This iron core carries the field of a small 230 V, 50 Hz synchronous pump motor, made 20,000 times a year. From the rotor's axis as datum: a two-pole magnet, 16 mm across and 28 mm long, turns inside a plastic well whose outside reaches 19.8 mm diameter along the core. Two wound coils must slide on beside each other above the well. Their bores are 9.7 x 28.6 mm, their length is 22 mm and their flanges are 23.5 mm wide. Each has 2,200 turns and sees 115 V. The housing leaves room up to 44 mm above the axis and 24 mm to each side, except at the four ribs that seat the core's front end. They stand in pairs, 5 mm below and 36 mm above the axis, with 33.9 mm between them for the core's width. The magnet must come to rest off the field's axis, or it won't start. An M3 x 8 earth screw, with 1.2 mm of washer and terminal under its head, enters from the rear. All of it is later cast in resin.

Alternating flux calls for thin sheets, so I stack 56 stampings of 0.5 mm electrical steel, interlocked in the die, to match the magnet's 28 mm. One U-shaped outline serves every sheet. The legs are 9.5 mm wide and 24.2 mm apart between centres, and the poles are no wider, so finished coils slide on from the open end. The flux density is 115 / (4.44 x 50 x 2,200 x 9.5 x 28 x 10⁻⁶) = 0.89 T, safely below saturation.

The pole faces are cut to 20 mm diameter to pass the well. Over about 35 degrees of each face the gap is 0.5 mm deeper, on opposite sides, which parks the magnet askew.

The earth screw goes into a pole's tip, where little flux runs. Both poles have a 2.5 mm pilot, so the stack fits the tapping jig either way up. One is tapped 9 mm deep for the 6.8 mm of screw that enters.

The model, in build123d:

```python
"""Stator core."""

from functools import cache
from math import cos, radians, sin
from build123d import *

CORE_L = 28
LEG_X = 12.1
LEG_W = 9.5
POLE_R = 10
POLE_Y = -9
YOKE_Y = 32.7
EARTH_AT = (13, -5.5)
EARTH_HOLE_D = 2.5
EARTH_TAP_L = 9
EARTH_SCREW_D = 3


def polar(r, angle):
    return r * cos(radians(angle)), r * sin(radians(angle))


def sector(r0, r1, a0, a1, z0, z1, taper=0):
    """Part of a ring, from z0 to z1; taper draws it in toward z1."""
    with BuildPart() as body:
        with BuildSketch(Plane.XY.offset(z0)):
            Polygon((0, 0), polar(2 * r1, a0), polar(2 * r1, a1), align=None)
            Circle(r1, mode=Mode.INTERSECT)
            Circle(r0, mode=Mode.SUBTRACT)
        extrude(amount=z1 - z0, taper=taper)
    return body.part


def ring(shape, angles):
    return [Rot(0, 0, a) * shape for a in angles]


@cache
def make_stator_core(tapped=True):
    with BuildPart() as core:
        with BuildSketch() as sheet:
            with Locations((0, POLE_Y)):
                Rectangle(2 * LEG_X + LEG_W, YOKE_Y + LEG_W - POLE_Y, align=(Align.CENTER, Align.MIN))
                fillet(sheet.vertices().group_by(Axis.Y)[-1], 4)
                Rectangle(2 * LEG_X - LEG_W, YOKE_Y - POLE_Y, align=(Align.CENTER, Align.MIN), mode=Mode.SUBTRACT)
            Circle(POLE_R, mode=Mode.SUBTRACT)
            with Locations((0, EARTH_AT[1])), GridLocations(2 * EARTH_AT[0], 0, 2, 1):  # a pilot in each pole, so that the tapping jig takes the stack either way up
                Circle(EARTH_HOLE_D / 2, mode=Mode.SUBTRACT)
        extrude(amount=CORE_L / 2, both=True)
        add(ring(sector(POLE_R - 1, POLE_R + 0.5, 10, 50, -CORE_L, CORE_L), (0, 180)), mode=Mode.SUBTRACT)  # the step parks the magnet askew, so that it starts
        if tapped:
            with Locations((*EARTH_AT, -CORE_L / 2)):
                Hole(EARTH_SCREW_D / 2, EARTH_TAP_L)
    return core.part


result = make_stator_core()
```
